We need an anchor for a removable deck on a mobile robot, 2,000 a year, two per robot. The deck is a steel tray turned upside down. It is lowered straight onto the robot's 2 mm steel top plate and carries a fogger.

Take the top plate's upper face as z = 0 and the robot's middle as x = 0. The deck's side flange is 2 mm thick, with its inner face at x = 178. An M5 x 8 button-head screw comes through it from outside at z = 7, in a 6.2 mm hole. The anchor is fixed to the top plate and gives this screw its thread.

A push on the robot's head can lift the deck with 250 N at each anchor. There is room up to z = 24 and inward to x = 147. Flanges and welds scatter by some tenths, and everything is powder coated.

The screw needs a thread close behind the flange, and the 2 mm top plate can't give one at z = 7. A small upright plate, welded to it, can.

I cut it by laser from 5 mm S235, 30 wide and 20 high, and tap it M5. Five millimetres give one diameter of thread. The screw has 8 - 2 - 0.5 = 5.5 mm left behind the flange, so it uses all of it. The 250 N act in the plane of the plate, where it is stiffest.

The outer face stands at x = 177.5, which leaves 0.5 mm for the coat and for scatter. A weld bead at the foot of this face would fill that gap and hold the deck up, so the plate is welded along its inner face and its two ends only. The deck comes from above and could catch on the top edge. So that edge is ground back by 2 mm over a height of 3.5, as a lead-in at 30 degrees to the face. The two upper corners are rounded by 4 mm.

The model, in build123d:

```python
"""Deck lug, drawn lying on its outer face.

x runs along the robot, y up from the top plate's upper face, and z inward from the outer face, which is the brief's x = 177.5.
TOP_Z and DECK_SCREW_Z are heights above the floor.
"""

import math
from build123d import *

ADD = Mode.ADD
CUT = Mode.SUBTRACT


def tan(angle):
    return math.tan(math.radians(angle))


TOP_Z = 358
DECK_SCREW_Z = 365
LUG = (30, 20)
LUG_T = 5
LUG_LEAD = 2
LUG_LEAD_ANGLE = 30


def slab(x0, x1, y0, y1, z0, z1, mode=ADD):
    """A block between limits."""
    with Locations(((x0 + x1) / 2, (y0 + y1) / 2, (z0 + z1) / 2)):
        Box(abs(x1 - x0), abs(y1 - y0), abs(z1 - z0), mode=mode)


def holes(plane, spots, d, depth=10):
    """Holes that reach so deep to both sides of a plane."""
    with Locations(*[plane.location * Pos(*p) for p in spots]):
        Hole(d / 2, depth)


def outline(points, plane=Plane.XY):
    """A polygon that faces the way of its plane."""
    area = sum(a[0] * b[1] - a[1] * b[0] for a, b in zip(points, [*points[1:], points[0]]))
    with BuildSketch(plane) as sketch:
        Polygon(*(points if area > 0 else points[::-1]), align=None)
    return sketch.sketch


bevelled = True

with BuildPart() as piece:
    slab(-LUG[0] / 2, LUG[0] / 2, 0, LUG[1], 0, LUG_T)
    fillet(piece.edges().filter_by(Axis.Z).group_by(Axis.Y)[-1], 4)
    if bevelled:
        extrude(outline([(LUG[1], 0), (LUG[1], LUG_LEAD), (LUG[1] - LUG_LEAD / tan(LUG_LEAD_ANGLE), 0)], Plane.YZ), LUG[0], both=True, mode=CUT)  # lead-in for the deck
    holes(Plane.XY, [(0, DECK_SCREW_Z - TOP_Z)], 5)

result = piece.part
```
